For a drone's stabilised camera we need 3,000 bodies a year that hold the optics and turn on the tilt axis, x, which crosses the lens axis, z, at the datum. A motor with a 9 mm pilot and four M2 threads on a 14 mm circle bears at x −21, its screws driven from inside; a pivot with a 19 mm plug seats at x 21, and a 2.5 mm stop pin stands beside it at z −13. The camera module, 29 mm square with a 27 mm barrel, comes in from behind on a flat plate at z −21 with M2 screws 33 x 39 mm apart, a lens ring with a 30.8 mm spigot and screws at y ±18 seats in front at z 15, and all that turns must stay within 35 mm of the axis, in drizzle, while the module gives off 3 W.

The two pivot seats must share one line or the camera will bind, so they are cut in one set-up from the side. That, and 3 W of heat to spread, points to a body milled from 6061 and anodised.

It is 42 mm wide, as motor and pivot demand, 48 high and 36 deep. Its farthest edge then turns at 32 mm from the axis. One pocket from the back leaves 2 mm side walls, 1.5 mm above and below, and a 3 mm front. The pocket's corners stay solid and take the back plate's screws.

The 19 mm hole does two jobs. It seats the pivot, and before that a screwdriver passes through it to the motor's screws in the opposite wall, whose heads lie within 18 mm. The front has a 31 mm opening for the lens ring's spigot and two holes for its screws. Its outer edge is chamfered by 2 mm, and the four long edges are rounded by 8.

The model, in CadQuery:

```python
"""Camera housing. The lens looks along +z; the pitch axis is x."""

import cadquery as cq

M2_CLEAR = 2.4
PILOT_CLEAR = 2.5
PIN_PRESS = 0.02  # holes for m6 dowels are reamed this much under size
GM_ROTOR_HOLES = 14
GM_PILOT = 9
CAMERA, CAMERA_R, CAMERA_FRONT, CAMERA_BACK, CAMERA_SIDE, CAMERA_ROOF, CAMERA_FACE = (42, 48), 8, 15, 21, 2, 1.5, 3
CAMERA_SCREWS, CAMERA_CORNER, CAMERA_BEVEL, CAMERA_FILLET = (33, 39), 9.2, 2, 4.5
BEZEL_SPIGOT = 31
BEZEL_SCREW_R = 18
CAMERA_HOLE_DEPTH = 7
TRUNNION_PLUG_D = 19
STOP_D = 2.5
PITCH_STOP_R = 13


def mirrored(half):
    """A closed outline from its right half."""
    return [*half, *[(-x, y) for x, y in reversed(half)]]


def rounded(points, radius):
    """A polygon with round corners."""
    return cq.Sketch().polygon([*points, points[0]]).vertices().fillet(radius).reset()


def camera_room():
    """The housing's pocket; its cut corners take the back's screws."""
    x, y = CAMERA[0] / 2 - CAMERA_SIDE, CAMERA[1] / 2 - CAMERA_ROOF
    return rounded(mirrored([(x - CAMERA_CORNER, -y), (x, CAMERA_CORNER - y), (x, y - CAMERA_CORNER), (x - CAMERA_CORNER, y)]), CAMERA_FILLET)


BEZEL_SCREWS = [(0, BEZEL_SCREW_R), (0, -BEZEL_SCREW_R)]

back = cq.Workplane("XY", origin=(0, 0, -CAMERA_BACK))
front = cq.Workplane("XY", origin=(0, 0, CAMERA_FRONT))

housing = (
    back.box(*CAMERA, CAMERA_FRONT + CAMERA_BACK, centered=(True, True, False))
    .edges("|Z")
    .fillet(CAMERA_R)
    .faces(">Z")
    .edges()
    .chamfer(CAMERA_BEVEL)
)
room = (
    cq.Workplane("XY", origin=(0, 0, -CAMERA_BACK))
    .placeSketch(camera_room())
    .extrude(CAMERA_BACK + CAMERA_FRONT - CAMERA_FACE)
)
bezel_holes = (
    front.circle(BEZEL_SPIGOT / 2)
    .pushPoints(BEZEL_SCREWS)
    .circle(PILOT_CLEAR / 2)
    .extrude(-CAMERA_FACE)
)
back_screws = (
    cq.Workplane("XY", origin=(0, 0, -CAMERA_BACK))
    .rarray(*CAMERA_SCREWS, 2, 2)
    .circle(1)
    .extrude(CAMERA_HOLE_DEPTH)
)
trunnion_holes = (
    cq.Workplane("YZ")
    .circle(TRUNNION_PLUG_D / 2)
    .pushPoints([(0, -PITCH_STOP_R)])
    .circle((STOP_D - PIN_PRESS) / 2)
    .extrude(CAMERA[0])
)
motor_holes = (
    cq.Workplane("YZ")
    .circle(GM_PILOT / 2)  # in line with the trunnion's seat
    .polarArray(GM_ROTOR_HOLES / 2, 45, 360, 4)
    .circle(M2_CLEAR / 2)
    .extrude(-CAMERA[0])
)

result = (
    housing.cut(room)
    .cut(bezel_holes)
    .cut(back_screws)
    .cut(trunnion_holes)
    .cut(motor_holes)
)
```
